Along each side of a seed hopper, a support must carry about 0.5 kN from the hopper's 2 mm stainless wall onto the seeder's frame, and keep fingers from the turning rollers below. Measured from the seeder's centre, the wall's outer face is 143 mm to the side, with a notch at the middle, about 170 mm wide at the flange's level, which the hopper's own tie plate shuts; the frame's level top flange runs from 160 to 220 mm and has M10 nuts under it at 185 mm, 250 mm to either side of the middle; cross guards close the space beyond 390 mm lengthwise. Damp seed and dust lie on it, the hopper must lift off for cleaning, and we need 40 a year.

There is a 17 mm gap between hopper wall and frame, wide enough for a finger. One flat bar can close it and carry the hopper too.

The foot is laser cut from 10 mm stainless 304, so it welds to the stainless wall and needs no paint near the seed. It runs from the wall at 143 mm out to 210 mm, and rests on 50 mm of the flange. At 800 mm long it reaches 10 mm past each cross guard, so the gap is shut from guard to guard.

Two 11 mm holes at ±250 mm take M10 bolts from above into the frame's nuts. The hopper lifts off once they are out.

Strength decides nothing: 0.5 kN on a 17 mm overhang, spread over the 630 mm or so where wall and foot meet, stresses the plate by less than 1 MPa.

CAD program (CadQuery, mm):

```python
"""Seed hopper foot. It also covers the gap between the hopper and the seeder's frame, as far as the cross guards."""

import cadquery as cq

SIDES = (-1, 1)
HALF = 220  # seeder's centre to the outside of its frame
GRID_Y = 185
SHEET_T = 2
SHELF_T = 10
SHELF_BOLTS = 500
SEED_SIDE_Y = 141
SEED_FOOT_L = 800

result = (
    cq.Workplane("XY")
    .moveTo(-SEED_FOOT_L / 2, SEED_SIDE_Y + SHEET_T)
    .lineTo(SEED_FOOT_L / 2, SEED_SIDE_Y + SHEET_T)
    .lineTo(SEED_FOOT_L / 2, HALF - 10)
    .lineTo(-SEED_FOOT_L / 2, HALF - 10)
    .close()
    .pushPoints([(s * SHELF_BOLTS / 2, GRID_Y) for s in SIDES])
    .circle(11 / 2)
    .extrude(SHELF_T)
)
```
